Please design the plate that joins waist and legs of a 78 kg humanoid; ten a year, indoors. The datum is the waist's axis, x sideways, y back.

Three equal drives mount on it: the waist's at the centre, hanging below with its output up, and the hips' at x = ±155, standing above with their outputs down. Each housing is 124 mm across with six M6 threads on 106 mm. A bearing ring of 90 mm outside and 75.5 inside stands 2.2 mm proud and has to be centred and clamped. The 70 mm output turns inside it, and the next link starts 13.2 mm from the housing's face.

The show stand holds the plate between two upright arms 136 mm apart in y, each with two M6 screws at x = ±20. A front and a back cover also fix at y = ±68, with M4 screws at x = ±52. Each leg's leads come up through the plate beside the waist drive, in a glued-in nylon bush of 18.8 mm outside. A small motion sensor with two M3 screws 31 mm apart sits on top. Standing on one leg puts 119 N m on that hip's seat, about the fore-aft axis.

Everything mounts on one level, so a flat plate does it: 12 mm of 7075, milled from both sides, with its edges drilled in a jig. With 0.2 mm open at the housing, the 12 mm leave a 1 mm running gap to the next links.

Each seat has a 90 mm recess, 2 mm deep, which centres the bearing ring, and a 79 mm opening that clamps the ring's rim and lets the output turn. The ring stands 0.2 mm higher than the recess is deep, which keeps the housing off the plate, so the screws clamp the ring. The waist's recess is cut from below and the hips' from above. Screw heads are sunk on the opposite sides.

The weakest place is beside a hip opening, where two strips of 13.5 mm remain next to the counterbores, 5.5 mm of each thinned to 10 mm by the recess. Even without help from the drive's housing, 119,000 / (2 × (8 × 12² + 5.5 × 10²) / 6) = 210 MPa, which 7075 carries.

The ends are round, of 64 mm radius, and the long edges lie at y = ±68 to fit between the stand's arms. Their M6 and M4 threads miss the waist's screws. Two 19 mm holes at (±74, -24) let the leads through.

CAD program (build123d, mm):

```python
"""Pelvis plate. Heights count from the hips' roll axes, 89 mm below its top."""

import math
from dataclasses import dataclass
from build123d import *

HIP_X = 155
PITCH = {2: 0.4, 2.5: 0.45, 3: 0.5, 4: 0.7, 5: 0.8, 6: 1, 8: 1.25}
CLEAR = {2: 2.4, 2.5: 2.9, 3: 3.4, 4: 4.5, 5: 5.5, 6: 6.6, 8: 9}
SUNK = {2: 4.4, 2.5: 5.2, 3: 6.2, 4: 7.5, 5: 9.5, 6: 11}  # counterbores
LEAD_IN = 0.4


@dataclass(frozen=True)
class Socket:
    """A latching socket with two round power contacts and four signal pins. Its size and its coding rib admit only its own plug."""
    name: str
    width: float
    height: float
    depth: float
    plug: float  # stands so far out of it
    pins: float  # between the power pins
    hole: float  # for each of them
    rib: float  # off the middle
    amps: int
    contact: float  # diameter


BUS_SOCKET = Socket("Bus socket", 22, 8.4, 17, 10, 14, 2.8, 0, 40, 3.5)  # XT60 contacts, for cores of 6 mm2
ARM_SOCKET = Socket("Arm socket", 15, 5.6, 14, 8, 9.5, 1.7, 1, 15, 2)  # XT30 contacts, for cores to 1.5 mm2


@dataclass(frozen=True)
class Flange:
    """The two faces by which a drive is bolted between two links. The plate's seating face is z = 0, with the housing 0.2 mm behind it, and the output looks along +z."""
    tag: str
    d: float
    length: float
    plate: float  # thickness of the links' plates
    pilot: float
    opening: float
    mount_circle: float
    output: float
    output_circle: float
    screw: float
    count: int
    dowel: float
    dowel_radius: float
    way: float  # cable bore
    rated: float
    peak: float
    speed: float


@dataclass(frozen=True)
class Drive(Flange):
    """A drive built from parts: strain wave set, frameless motor, brake, two encoders and a driver board."""
    ratio: int
    roller: tuple  # crossed roller bearing: bore, outside, width
    spigot: float  # the seat's share of that bearing's bore
    seat: float  # thickness of the flexspline's seat
    spline: tuple  # circular spline: outside, pitch circle, width
    cup: float  # length of the set
    boss: tuple  # flexspline's boss: outside, bore, thickness, screw circle
    pins: tuple  # three dowels through flange, seat and boss: diameter, length, circle
    tie: tuple  # tie screws: size, circle
    ball: tuple  # rotor bearings: bore, outside, width
    motor: tuple  # outside, stator bore, rotor bore, stack, overhang of the windings
    barrel: float  # outside of the motor housing
    shield: tuple  # spigot, flange
    brake: tuple  # outside, length, screw size, screw circle
    board: tuple  # outside, gap to the brake
    leads: tuple  # the motor's leads: thickness, their holes in the shield and in the board, circle of their pads
    tube: tuple  # outside of the lip seal and of the bush in which the cable tube runs
    encoders: tuple  # output ring: outside, radius of its sensor; rotor ring: bore, outside, pole pairs
    sockets: tuple  # on the board's back, each with its angle and the radius of its middle: the one that faces the rim, then those that face the tube
    amps: float  # in a phase, at the rated torque
    stretch: float = 0  # so much longer than the drive whose other pieces it shares

    def piece(self, name):
        return f"{name} {LARGE.tag if self.stretch and name not in STRETCHED else self.tag}"

    @property
    def levels(self):
        """Heights of the faces along the axis, from the output back."""
        z = {"roller": PILOT_HEIGHT - self.roller[2]}
        z["cup"] = z["roller"] - self.seat
        z["spline back"] = z["cup"] - self.cup
        z["spline"] = z["spline back"] + self.spline[2]
        z["front ball"] = z["spline back"] - 2
        z["wall"] = z["front ball"] - self.ball[2]
        z["front shoulder"] = z["wall"] - WAVE_SPRING
        z["stack"] = z["wall"] - 0.5 - self.motor[4]
        z["stack back"] = z["stack"] - self.motor[3]
        z["shield"] = z["stack back"] - self.motor[4] - 0.5
        z["barrel end"] = z["shield"] - self.shield[0]
        z["brake"] = z["barrel end"] - self.shield[1]
        z["rear ball"] = z["brake"] + 1 + self.ball[2]
        z["brake back"] = z["brake"] - self.brake[1]
        z["board"] = z["brake back"] - self.board[1]
        z["cover"] = z["board"] - BOARD
        return z


PILOT_HEIGHT = 2
BOARD = 1.6
WAVE_SPRING = 1  # fitted height; it preloads the rotor's bearings, of which the front one floats and the rear one locates
LARGE = Drive("L", 124, 106, 12, 90, 79, 106, 70, 46, 6, 6, 4, 30, 18, 83, 213, 330, ratio=80, roller=(60, 90, 13), spigot=4, seat=4, spline=(110, 81.3, 9), cup=22,
              boss=(50, 26, 7, 38), pins=(5, 24, 33), tie=(5, 100), ball=(30, 42, 7), motor=(85, 63, 51, 13, 5.5), barrel=109, shield=(2, 4), brake=(80, 13, 3, 72), board=(104, 6), leads=(2.2, 10, 1.8, 87),
              tube=(24, 23), encoders=(34, 13.5, 40, 49, 35), sockets=((BUS_SOCKET, 0, 32.5), (BUS_SOCKET, 270, 31.5), (ARM_SOCKET, 90, 28)), amps=15)
STRETCHED = ("Motor housing", "Rotor shaft", "Cable tube", "Stator", "Rotor", "Circular spline", "Flexspline", "Wave generator")
X, Y, Z = Vector(1, 0, 0), Vector(0, 1, 0), Vector(0, 0, 1)
PELVIS_TOP = 89
HIP_YAW_SEAT = Plane((HIP_X, 0, PELVIS_TOP), -X, -Z)
WAIST_SEAT = Plane((0, 0, PELVIS_TOP - LARGE.plate), -X, Z)
PELVIS_EDGE = 68
PELVIS_WAY = (74, -24)
SADDLE_SCREWS = (-20, 20)
UNIT_EAR = 7
IMU, IMU_AT = (24, 18, 12), (-78, -54)
BELT_SCREWS = [(-52, PELVIS_TOP - 6), (52, PELVIS_TOP - 6)]
DOWN = (Align.CENTER, Align.CENTER, Align.MAX)
CENTRE = [(0, 0)]


def polar(radius, angle):
    return radius * math.cos(math.radians(angle)), radius * math.sin(math.radians(angle))


def circle_of(diameter, count, start=None):
    """Even places on a circle; without start they straddle the x axis."""
    return [polar(diameter / 2, (180 / count if start is None else start) + k * 360 / count) for k in range(count)]


def face_y(y, out=1):
    return Plane((0, y, 0), -out * X, out * Y)


def face_z(z, out=1):
    return Plane((0, 0, z), X, out * Z)


def spots(plane, points):
    """Places on a face. Points on face_y are (x, z), on face_z (x, y)."""
    across = [axis for axis in (X, Y, Z) if abs(axis.dot(plane.z_dir)) < 0.5]
    return [Plane(plane.origin + across[0] * u + across[1] * v, plane.x_dir, plane.z_dir) for u, v in points]


def around(plane, points, z=0, out=1):
    """Places in a seat's own coordinates, z above it."""
    return [Plane(plane.from_local_coords((u, v, z)), plane.x_dir, plane.z_dir * out) for u, v in points]


def bore(places, d, depth):
    with Locations(*[place.location for place in places]):
        Cylinder(d / 2, depth, align=DOWN, mode=Mode.SUBTRACT)


def tapped(places, size, depth=None):
    """Blind threads, drilled three pitches deeper."""
    depth = depth or 2.5 * size
    bore(places, size, depth)
    bore(places, round(size - PITCH[size], 1), depth + 3 * PITCH[size])


def recess(places, d, depth):
    """A seat with its lead-in."""
    bore(places, d, depth)
    with Locations(*[place.location for place in places]):
        Cone(d / 2, d / 2 + LEAD_IN, LEAD_IN, align=DOWN, mode=Mode.SUBTRACT)


def outline(corners):
    """The face inside a band laid round (x, y, radius) corners; a negative radius is a hollow corner, none a sharp one."""
    corners = [(*c, 0)[:3] for c in corners]
    if sum(a[0] * b[1] - b[0] * a[1] for a, b in zip(corners, corners[1:] + corners[:1])) < 0:
        corners.reverse()
    runs = []
    for (x0, y0, r0), (x1, y1, r1) in zip(corners, corners[1:] + corners[:1]):
        heading = math.atan2(y1 - y0, x1 - x0) + math.asin((r0 - r1) / math.hypot(x1 - x0, y1 - y0))
        normal = Vector(math.sin(heading), -math.cos(heading))
        runs.append((Vector(x0, y0) + normal * r0, Vector(x1, y1) + normal * r1, Vector(math.cos(heading), math.sin(heading))))
    edges = []
    for (start, end, heading), following in zip(runs, runs[1:] + runs[:1]):
        edges.append(Edge.make_line(start, end))
        if (following[0] - end).length > 1e-6:
            edges.append(Edge.make_tangent_arc(end, heading, following[0]))
    return Face(Wire(edges))


def both_sides(corners):
    """An outline's corners on the +x side, followed by their mirror images."""
    return corners + [(-x, *rest) for x, *rest in reversed(corners) if x]


def prism(axis, start, end, corners):
    """An outline drawn along X (corners are y, z), Y (x, z) or Z (x, y)."""
    plane = {"X": Plane.YZ.offset(start), "Y": Plane.XZ.offset(-start), "Z": Plane.XY.offset(start)}[axis]
    return Solid.extrude(plane * outline(corners), {"X": X, "Y": Y, "Z": Z}[axis] * (end - start))


def slab(axis, start, end, corners, mode=Mode.ADD):
    add(prism(axis, start, end, corners), mode=mode)


def drive_seat(seat, drive, lead_in=True):
    """The ring that carries a drive's housing: centred by the bearing's outer ring, which it clamps."""
    holes = circle_of(drive.mount_circle, drive.count)
    (recess if lead_in else bore)(around(seat, CENTRE, 0, -1), drive.pilot, PILOT_HEIGHT)
    bore(around(seat, CENTRE, drive.plate), drive.opening, drive.plate)
    bore(around(seat, holes, drive.plate), CLEAR[drive.screw], drive.plate)
    bore(around(seat, holes, drive.plate), SUNK[drive.screw], drive.screw + 0.2)


def ears(size):
    return [(way * (size[0] + UNIT_EAR) / 2, 0) for way in (1, -1)]


IMU_PLACE = Plane((*IMU_AT, PELVIS_TOP))

bottom = PELVIS_TOP - LARGE.plate
with BuildPart() as part:
    slab("Z", bottom, PELVIS_TOP, both_sides([(100, -PELVIS_EDGE + 20, 20), (HIP_X, 0, LARGE.d / 2 + 2), (100, PELVIS_EDGE - 20, 20)]))
    drive_seat(WAIST_SEAT, LARGE)
    for s in (1, -1):
        drive_seat(HIP_YAW_SEAT.shift_origin((s * HIP_X, 0, PELVIS_TOP)), LARGE)
        bore(spots(face_z(PELVIS_TOP), [(s * PELVIS_WAY[0], PELVIS_WAY[1])]), LARGE.way + 1, LARGE.plate)  # cable way
        tapped(spots(face_y(s * PELVIS_EDGE, s), [(x, PELVIS_TOP - 6) for x in SADDLE_SCREWS]), 6, 12)
        tapped(spots(face_y(s * PELVIS_EDGE, s), BELT_SCREWS), 4)
    tapped(around(IMU_PLACE, ears(IMU)), 3)

result = part.part
```
